This is the rear half of the skin round a delivery robot's head, an arch about 504 mm wide over two uprights, with its top at 1,255 mm and its opening up to 1,129 mm above the floor. With y forward from the trays' middle and z from the floor, it meets the front shell along a line from the uprights' seam at (-65, 1061) through (-86, 1132), (-131, 1193) and (-166, 1243), then straight up; it closes on both uprights' hollow covers, 35 x 118 mm, centred at x = ±233.5 on a seam that leans 10 degrees through (-23, 1069); and four standoffs with self-tapping 4.2 x 10 studs end at y = -98, at (x, z) = (±194, 1156) and (±104, 1150). It also carries a 16 mm emergency stop button at (-179, 1212), facing back and 46 degrees down, which people strike by hand; 3,000 a year, indoors.

The skin is curved and seen from all sides, so it is moulded in ABS with a 3 mm wall. It draws rearward. The front shell's arch thickens to the rear by 0.6 degrees; carried on behind the joint, over 19 mm at the top and 15 mm underneath, that would be an undercut of some 0.2 mm. So behind the joint these faces taper the other way by 0.6 degrees, inside and out, and are placed so that the two skins meet within 0.15 mm all along it.

No screw should show. Four inside bosses, bored 3.5 mm, take the self-tapping studs; the standoffs stay in the shell, and its screws enter from the front before the front shell closes.

A tongue reaches 3.5 mm past the joint, under the front shell's edge. It lines up the two skins and closes the seam to light. Where the arch meets the uprights, lips reach 4.5 mm into the covers and locate them; a slide from below forms these.

The rear sweeps back at 44 degrees, which gives the stop button a flat seat. Its hole is drilled 16.5, the next stock drill above the nominal 16.2.

The part in build123d (millimetres):

```python
"""Head rear shell."""

import math
from functools import cache
from build123d import *

SIDES = {"left": -1, "right": 1}
WALL = 3
SEAM = 0.5
EDGE_OUT, EDGE_IN = 16, 10  # blends that run round base, uprights and head
LAP = 4
LAP_TONGUE = 1.65
SPIGOT_H, SPIGOT_OUT, SPIGOT_IN, SPIGOT_ROOT = 5, 3.4, 4.8, 6  # top shell and head reach into the covers' ends
LEAN, MAST_Y, MAST_W = 10, 165, 118
MAST_IN = 216
MAST_OUT = 251
HEAD_SEAM = 1085
HEAD_CORNER, HEAD_CROWN = (1239.5, 70), (1262.5, 2000)  # z of the corner, radius
HEAD_CEILING, HEAD_COVE, HEAD_DRAFT = 1130, 36, 0.6
HOOD_ROOT, HOOD_R, HOOD_SLOPE = 1130, 190, 44
HEAD_JOINT = [(-131, 1193, 60), (-166, 1243, 10), (-166, 1400)]  # of the two shells, over the hood's root
# This shell's own sections: the y where each holds, and its corners, moved to meet the front shell's skin within 0.15 along the joint
HOOD_ARCH = (-166, [(MAST_OUT - 2.25, 900), (MAST_OUT + 0.9, HEAD_CORNER[0] + 1.46, HEAD_CORNER[1]), (0, HEAD_CROWN[0] + 1.46, HEAD_CROWN[1])])
HOOD_OPENING = (-110, [(MAST_IN, 900), (MAST_IN, HEAD_CEILING - 0.35, HEAD_COVE)])
STOP_Z = 1212
STOP_HOLE = 16.5
BRIDGE_Y = -14
BRIDGE_T = 4
HOOD_SCREWS = [(194, 1156), (104, 1150)]
HOOD_STANDOFF = 80


def sin(degrees):
    return math.sin(math.radians(degrees))


def cos(degrees):
    return math.cos(math.radians(degrees))


def tan(degrees):
    return math.tan(math.radians(degrees))


def both(points):
    return [(side * x, y) for side in SIDES.values() for x, y in points]


def mast_y(z, edge=0):
    """y of the upright's axis at height z, or of its front (1) or rear (-1) edge."""
    return MAST_Y - z * tan(LEAN) + edge * MAST_W / 2 / cos(LEAN)


MAST = Pos(0, MAST_Y, 0) * Rot(LEAN, 0, 0)
MASTS = [MAST * Rot(0, 0, 180), MAST]
STOP = Plane((0, mast_y(HOOD_ROOT, -1) - (STOP_Z - HOOD_ROOT) / tan(HOOD_SLOPE), STOP_Z), (1, 0, 0), (0, -sin(HOOD_SLOPE), -cos(HOOD_SLOPE)))
HOOD_SEAT = BRIDGE_Y - BRIDGE_T - HOOD_STANDOFF


def outline(corners, inset=0):
    """A face through corners (u, v, radius), counter-clockwise, set in all round by inset."""
    points, bends = [Vector(*c[:2]) for c in corners], []
    for k, corner in enumerate(corners):
        into, out = (points[k] - points[k - 1]).normalized(), (points[(k + 1) % len(points)] - points[k]).normalized()
        turn, left = math.atan2(into.cross(out).Z, into.dot(out)), Vector(-into.Y - out.Y, into.X + out.X).normalized()
        tip = points[k] + left * (inset / math.cos(turn / 2))
        r = corner[2] - math.copysign(1, turn) * inset if len(corner) > 2 else 0
        reach = r * abs(math.tan(turn / 2))
        bends.append((tip - into * reach, tip + left * math.copysign(r / math.cos(turn / 2) - r, turn), tip + out * reach) if r > 0 else (tip,))
    edges = []
    for k, bend in enumerate(bends):
        edges += [Edge.make_line(bends[k - 1][-1], bend[0])] + ([Edge.make_three_point_arc(*bend)] if len(bend) > 1 else [])
    return Face(Wire(edges))


def symmetric(corners):
    """The corners of the right half, then those of the left."""
    return [*corners, *[(-c[0], *c[1:]) for c in reversed(corners) if c[0]]]


def across(corners, inset=0):
    """A side outline, drawn through the whole width."""
    return Solid.extrude(Plane.YZ.offset(-400) * outline(corners, inset), (800, 0, 0))


def room(x=(-400, 400), y=(-400, 400), z=(-100, 1400)):
    return Solid.make_box(x[1] - x[0], y[1] - y[0], z[1] - z[0], Plane((x[0], y[0], z[0])))


def blended(shape, radius, above):
    """The solid with all sharp edges over a height rounded."""
    solid, sides = shape.solid(), {}
    for face in solid.faces():
        for edge in face.edges():
            sides.setdefault(edge, []).append(face.normal_at(edge.center()))
    return solid.fillet(radius, [e for e, n in sides.items() if n[0].get_angle(n[-1]) > 3 and e.center().Z > above])


def peg(at, way, d, length, draft=0.7):
    """A boss or core pin that is d across at its start, and widens by its draft."""
    return Solid.make_cone(d / 2, d / 2 + length * tan(draft), length, Plane(at, z_dir=way))


def hood_line(top):
    """The head's rear outline from the top down: it sweeps back from the uprights."""
    return [(mast_y(HOOD_ROOT, -1) - (top - HOOD_ROOT) / tan(HOOD_SLOPE), top), (mast_y(HOOD_ROOT, -1), HOOD_ROOT, HOOD_R), (mast_y(950, -1), 950)]


@cache
def head_body(inset, front=False):
    """The arch that joins the uprights; it thins to the rear by its draft, to draw, where the front shell's thickens."""
    def drafted(y0, corners, way):
        slope = tan(HEAD_DRAFT) if front else -tan(HEAD_DRAFT)
        rings = [Plane.XZ.offset(-y) * outline(symmetric(corners), way * (inset + (y - y0) * slope)) for y in (100, -300)]
        return Solid.make_loft([ring.outer_wire() for ring in rings], True)

    seam_y = mast_y(HEAD_SEAM)
    arch = drafted(seam_y, [(MAST_OUT, 900), (MAST_OUT, *HEAD_CORNER), (0, *HEAD_CROWN)], 1) if front else drafted(*HOOD_ARCH, 1)
    opening = drafted(seam_y, [(MAST_IN, 900), (MAST_IN, HEAD_CEILING, HEAD_COVE)], -1) if front else drafted(*HOOD_OPENING, -1)
    side = across([(mast_y(950, 1), 950), (mast_y(1290, 1), 1290), *hood_line(1290)], inset)
    return blended(blended(arch & side, EDGE_OUT - inset, 960) - opening, EDGE_IN - inset, 960)


def behind_head_joint(inset=0):
    """The rear shell takes in the blend round the hood, and up to 19 mm of the faces ahead of it."""
    return across([(-400, 900), (mast_y(900, -1) + EDGE_OUT + 1, 900), (mast_y(1136, -1) + EDGE_OUT + 1, 1136, 200), *HEAD_JOINT, (-400, 1400)], inset)


def spigot_tube(seam, way, rows):
    """An upright's section, lofted through rows of (distance past the seam, inset). Going up, its rear side stands plumb, to draw."""
    def ring(along, inset):
        rear, front = max(along, 0) * tan(LEAN) * (way > 0) - MAST_W / 2, MAST_W / 2
        return Pos(0, 0, seam + way * along) * outline([(MAST_IN, rear, EDGE_IN), (MAST_OUT, rear, EDGE_OUT), (MAST_OUT, front, EDGE_OUT), (MAST_IN, front, EDGE_IN)], inset)

    return Solid.make_loft([ring(*row).outer_wire() for row in rows], True)


def spigots(body, seam, way):
    """The lips with which a shell reaches up (1) or down (-1) into the covers of both uprights."""
    grow = SPIGOT_H * tan(1)
    lip = spigot_tube(seam, way, [(0, SPIGOT_OUT), (SPIGOT_H, SPIGOT_OUT + grow)])
    bore = spigot_tube(seam, way, [(-SPIGOT_ROOT, 1), (-1, SPIGOT_IN - grow), (0, SPIGOT_IN), (SPIGOT_H, SPIGOT_IN + grow)])
    root = room(x=(0, 400), z=sorted((seam, seam - way * SPIGOT_ROOT)))
    return [(body & mast * root) + mast * lip - mast * bore for mast in MASTS]


def head_wall(body):
    return body - head_body(WALL) - MAST * room(z=(800, HEAD_SEAM))


@cache
def head_shell():
    return head_wall(head_body(0)) + spigots(head_body(LAP_TONGUE), HEAD_SEAM, -1)


@cache
def hood_moulding():
    with BuildPart() as shell:
        add(head_shell())
        add(behind_head_joint(SEAM / 2), mode=Mode.INTERSECT)
        tongue = head_wall(head_body(LAP_TONGUE, True) & behind_head_joint(SEAM - LAP))  # its outside keeps the front shell's draft, to fit and to leave the front half of the mould
        add(tongue - behind_head_joint(SEAM))  # under the front shell's edge, all along the joint
        for x, z in both(HOOD_SCREWS):  # the standoffs cut their threads in these bosses and stay there
            add(peg((x, HOOD_SEAT, z), (0, -1, 0), 8.4, 50, 0.5) & head_body(WALL / 2))
            add(peg((x, HOOD_SEAT, z), (0, -1, 0), 3.5, 40, -0.5) & head_body(WALL), mode=Mode.SUBTRACT)
    return shell.part


with BuildPart() as shell:
    add(hood_moulding())
    with BuildSketch(STOP):
        Circle(STOP_HOLE / 2)
    extrude(amount=-WALL - 1, mode=Mode.SUBTRACT)

result = shell.part
```
